- Job: holds and guides two sprung charging contacts in the floor of a driverless hospital vehicle. They carry 75 A at 24 V and must stay insulated from each other and from the floor.
- It stands on a 5 mm steel floor. Datum: midway between the contacts, on the floor's upper face.
- Contacts at ±33 mm: heads 54 mm across, in 57 mm floor holes; stems 11.8 mm. At rest a head's back is 11 mm below the datum face, and it must be able to rise those 11 mm.
- Each stem ends in an M8 thread; its nut rests on top of this part.
- Springs: 18 mm outside, 36 mm free, 10.4 mm solid, 2.9 N/mm. Wanted: about 30 N at rest.
- M5 threads in the floor at ±72 mm, on the same line. The screws' heads bear on washers 15 mm across.
- A tray hangs 50 mm above the floor, starting 22 mm to one side of the line.
- Damp floors, 10 to 40 °C. 120 a year.

The part must insulate and also be a dry bearing. Acetal does both, so the stems need no bushes. At 120 a year it is milled from bar, and the two 12 mm guides are reamed.

The block is 58 × 168 × 48 mm. Its width just covers the 57 mm floor holes, and its height passes under the tray with 2 mm to spare.

30 N at 2.9 N/mm means a spring 26 mm long at rest. With the head 11 mm below the floor face, the pocket is therefore 15 mm deep; it is 20 mm wide for the 18 mm spring. When the head meets the block, the spring still has 15 mm and is not solid. Above the pocket, 33 mm of guide remains, nearly three stem diameters, so a contact pushed from the side does not jam.

The M5 screws pass through 6.6 mm holes. Over 144 mm, acetal grows about 0.5 mm in 30 °C, and the holes let it.

The contacts' M8 nuts are bare as drawn. Before the contacts are fitted, a washer of 8.4 × 16 × 1.6 mm must be added under each nut; it bears on a 2 mm rim of the block. A nut is 13 mm across flats, but its flat face may be only 11.6 mm across, so over a 12 mm guide a bare nut would rest on its bevelled corners, which would dig into the edge each time a contact springs back. The nut clamps the washer to the stem's shoulder, which is level with the block's top at rest, so the washer doesn't raise the contact.

The model, in FreeCAD:

```python
"""Contact block."""

import FreeCAD as App
import Part
from FreeCAD import Vector

CHARGER_SIZE = (58, 168, 48)
SHOE_Y = 33
CHARGER_SCREW_Y = 72
SHOE_STEM = 12
SPRING_POCKET = (20, 15)
CLEAR = {3: 3.4, 4: 4.5, 5: 5.5, 6: 6.6, 8: 9, 10: 11}  # ISO 273


def bore(shape, d, z0, z1, points=((0, 0),)):
    return shape.cut([Part.makeCylinder(d / 2, z1 - z0, Vector(x, y, z0)) for x, y in points])


def holes(shape, d, points=((0, 0),)):
    """Holes right through."""
    return bore(shape, d, -1000, 1000, points)


CHARGER_SCREWS = [(0, -CHARGER_SCREW_Y), (0, CHARGER_SCREW_Y)]
SHOES = [(0, -SHOE_Y), (0, SHOE_Y)]

w, h, t = CHARGER_SIZE
piece = Part.makeBox(w, h, t, Vector(-w / 2, -h / 2, 0))
piece = piece.makeFillet(5, [e for e in piece.Edges if abs(e.CenterOfMass.z - t / 2) < 0.01])
piece = holes(piece, SHOE_STEM, SHOES)  # wider than an M8 nut's flat face may be, so a 16 mm washer must be added under each nut
piece = bore(piece, SPRING_POCKET[0], 0, SPRING_POCKET[1], SHOES)
piece = holes(piece, CLEAR[6], CHARGER_SCREWS)  # wide, as the plastic grows with heat

result = piece
Part.show(result)
```
